This pulley turns a robot's tool by way of a ball spline nut, 600 a year. The nut is 43.5 mm in diameter and points down, with six M4 threads on a 33 mm circle in its end face; a 20 mm quill passes through, and a 5GT belt 15 mm wide and 425 mm long comes from a 22-tooth pulley 134.2 mm away, its middle 15 mm above that face. Below the face, from 5.5 to 9.5 mm, a radial seal for a 45 mm shaft has to run on the pulley, and a 42 mm rubber bumper is glued underneath. The tool takes up to 12 N m at 333 rpm; a pressed-on ring of 51 mm bore, 2 mm thick, keeps the belt from slipping down, and there is 72 mm of room across.

Belt length and centre distance give 40 teeth, 62.5 mm over the tips. The belt runs beside the nut and not below it, so the pulley is a cup: a 43.5 mm bore 23.5 mm deep slips over the nut and centres on it. About 7.5 mm of metal remain between that bore and the tooth roots. The teeth are 17 mm wide for the 15 mm belt.

I saw it from 5GT pulley stock in 6061 and turn the rest, so no teeth have to be cut. Under them is a 51.08 mm seat, 0.08 mm over the ring's bore, for the press fit. Then comes a 45 mm hub for the seal. Hard anodising covers teeth and hub, which both wear.

The web is 11 mm thick with a 22 mm hole for the quill. Six M4 heads are sunk in it with 3.5 mm of metal under them, so they stay clear of the bumper's face. At 12 N m the belt pulls 377 N.

The model, in FreeCAD:

```python
"""Spline pulley, drawn upside down: z points down from the nut's end face, so the belt lies at negative z. Its hub runs in the belt cover's shaft seal."""

import math
import FreeCAD as App
import Part
from FreeCAD import Vector

CLEAR = {3: 3.4, 4: 4.5, 5: 5.5, 6: 6.6, 8: 9}
COUNTERBORE = {3: 6.5, 4: 8, 5: 10, 6: 11, 16: 25}
LEAD_IN = 0.5


def polar(radius, degrees):
    return radius * math.cos(math.radians(degrees)), radius * math.sin(math.radians(degrees))


def bolt_circle(diameter, count):
    return [polar(diameter / 2, 360 * k / count) for k in range(count)]


class GT5:
    pitch = 5
    pitch_line = 0.57
    tooth = 1.93
    tip_r = 1.44
    flank_r = 2.54
    flank_offset = 1.03
    rounding = 0.5


TOOTH_PLAY = 0.03
SPLINE_TEETH = 40
SHAFT_SEAL_BORE = 45
NUT_D = 43.5
NUT_END_HOLES = bolt_circle(33, 6)
HUB_BORE = 22
PULLEY_GRIP = 3.5
SPLINE_WEB, SPLINE_CUP, SPLINE_FACE, SPLINE_STEP = 11, 23.5, (-23.5, -6.5), 3
RIM_D = 67
RIM_SEAT_D = 51.08


def half_section(*points):
    """A closed outline of (radius, height) points, to be revolved about z."""
    corners = [Vector(r, 0, z) for r, z in points]
    return Part.Face(Part.makePolygon(corners + corners[:1]))


def on_top(points, z):
    return [Vector(x, y, z) for x, y in points]


def tip_radius(belt, teeth):
    return teeth * belt.pitch / math.tau - belt.pitch_line


def arc_about(centre, start, end):
    """The shorter arc from start to end about a centre."""
    outward = (start + end) * 0.5 - centre
    middle = centre + outward * ((start - centre).Length / outward.Length)
    return Part.Arc(start, middle, end).toShape()


def toothed_section(belt, teeth):
    """A timing pulley across its teeth: each groove is the belt's round tooth with a little play, and its edges are rounded."""
    tip, flank_r = tip_radius(belt, teeth), belt.flank_r + TOOTH_PLAY
    nose = Vector(tip - belt.tooth + belt.tip_r, 0, 0)
    flank = nose + Vector(math.sqrt((belt.flank_r - belt.tip_r) ** 2 - belt.flank_offset**2), -belt.flank_offset, 0)
    low = flank + (nose - flank) * (flank_r / (nose - flank).Length)

    # The rounding touches the tip circle from inside and the flank from outside
    inner, outer = tip - belt.rounding, flank_r + belt.rounding
    distance = flank.Length
    along = (inner**2 - outer**2 + distance**2) / (2 * distance)
    across = math.sqrt(inner**2 - along**2)
    ux, uy = flank.x / distance, flank.y / distance
    corner = Vector(ux * along - uy * across, uy * along + ux * across, 0)
    high = flank + (corner - flank) * (flank_r / outer)
    crest = corner * (tip / inner)

    def opposite(point):
        return Vector(point.x, -point.y, 0)

    step = 360 / teeth
    next_crest = App.Rotation(Vector(0, 0, 1), step).multVec(opposite(crest))
    tooth = [
        arc_about(opposite(corner), opposite(crest), opposite(high)),
        arc_about(opposite(flank), opposite(high), opposite(low)),
        arc_about(nose, opposite(low), low),
        arc_about(flank, low, high),
        arc_about(corner, high, crest),
        arc_about(Vector(0, 0, 0), crest, next_crest),
    ]
    edges = [edge.rotated(Vector(0, 0, 0), Vector(0, 0, 1), k * step) for k in range(teeth) for edge in tooth]
    return Part.Face(Part.Wire(edges))


def nut_pulley(belt, teeth, web, depth, *outside):
    """Turned from toothed stock, and screwed to the end of a ball nut: z = 0 is the face that seats on the nut."""
    cup, bore = NUT_D / 2, HUB_BORE / 2
    stock = toothed_section(belt, teeth).translated(Vector(0, 0, -depth - 5)).extrude(Vector(0, 0, web + depth + 10))
    turned = half_section((bore, 0), (cup, 0), (cup, LEAD_IN - depth), (cup + LEAD_IN, -depth), *outside, (bore, web)).revolve(
        Vector(0, 0, 0), Vector(0, 0, 1), 360)
    pulley = stock.common(turned)
    for place in on_top(NUT_END_HOLES, -1):
        pulley = pulley.cut(Part.makeCylinder(CLEAR[4] / 2, web + 2, place))
    for place in on_top(NUT_END_HOLES, PULLEY_GRIP):
        pulley = pulley.cut(Part.makeCylinder(COUNTERBORE[4] / 2, web, place))
    return pulley


(start, end), rim, seat, hub = SPLINE_FACE, RIM_D / 2, RIM_SEAT_D / 2, SHAFT_SEAL_BORE / 2

result = nut_pulley(GT5, SPLINE_TEETH, SPLINE_WEB, SPLINE_CUP, (rim, start), (rim, end), (seat, end), (seat, SPLINE_STEP), (hub, SPLINE_STEP),
                  (hub, SPLINE_WEB - LEAD_IN), (hub - LEAD_IN, SPLINE_WEB))
Part.show(result)
```
